Thin plastic film is drawn from a roll at the infeed of a cutting machine. This is the bar inside the roll.

- The roll is 2 m wide, weighs up to 30 kg and has a cardboard core with a 76 mm bore.
- The bar turns between two posts whose bearing faces are 2,182.4 mm apart.
- End pieces and a spacer take 46.3 mm of that length in all, and the bar should keep 0.4 mm of end play. The end pieces will be turned to fit your bar.
- One person lifts the bar out to change the roll, so keep it under 8 kg.
- The sag must stay below 5 mm, or the film wrinkles.
- Nothing may rub off on the film.

Plan for 150 a year.

Light enough for one person, yet straight under a 30 kg roll: that points to a thin tube. With 50 mm outside and a 2 mm wall it weighs 5.1 kg. A solid bar of that diameter would weigh about 33 kg.

The roll's 300 N, spread along the tube, makes it sag 5WL³/384EI = 2.3 mm, with a stress of 23 MPa. The 76 mm core slides over it easily.

Its length follows from the posts: 2,182.4 - 46.3 - 0.4 = 2,135.7 mm. Stainless 304 needs no paint or zinc, so there is no coating to wear off on the film. It is stock tube, sawn square at both ends, and the open bore takes the end pieces.

The part in CadQuery (millimetres):

```python
"""Film tube."""

import cadquery as cq

WALL_T = 12.7
WALL_Y = 960
FRAME_Y = WALL_Y + WALL_T
SIDE_BEAM = (100, 80, 8)
RAIL_PAD = 20
RAIL_Y = FRAME_Y + SIDE_BEAM[0] + RAIL_PAD
FILM_TUBE = (50, 2)
FILM_SHOULDER, FILM_SPACER, FILM_COLLAR = RAIL_Y - 1.7, 16, 24  # half the room between the posts, less half the end play; the spacer's length; the length that one end piece adds to the tube

FILM_TUBE_Y = (FILM_SPACER + FILM_COLLAR - FILM_SHOULDER, RAIL_Y - 8)

bore = FILM_TUBE[0] - 2 * FILM_TUBE[1]
d = FILM_TUBE[0]
length = FILM_TUBE_Y[1] - FILM_TUBE_Y[0]

sleeve = cq.Workplane("XY").circle(d / 2).circle(bore / 2).extrude(length)

result = sleeve
```
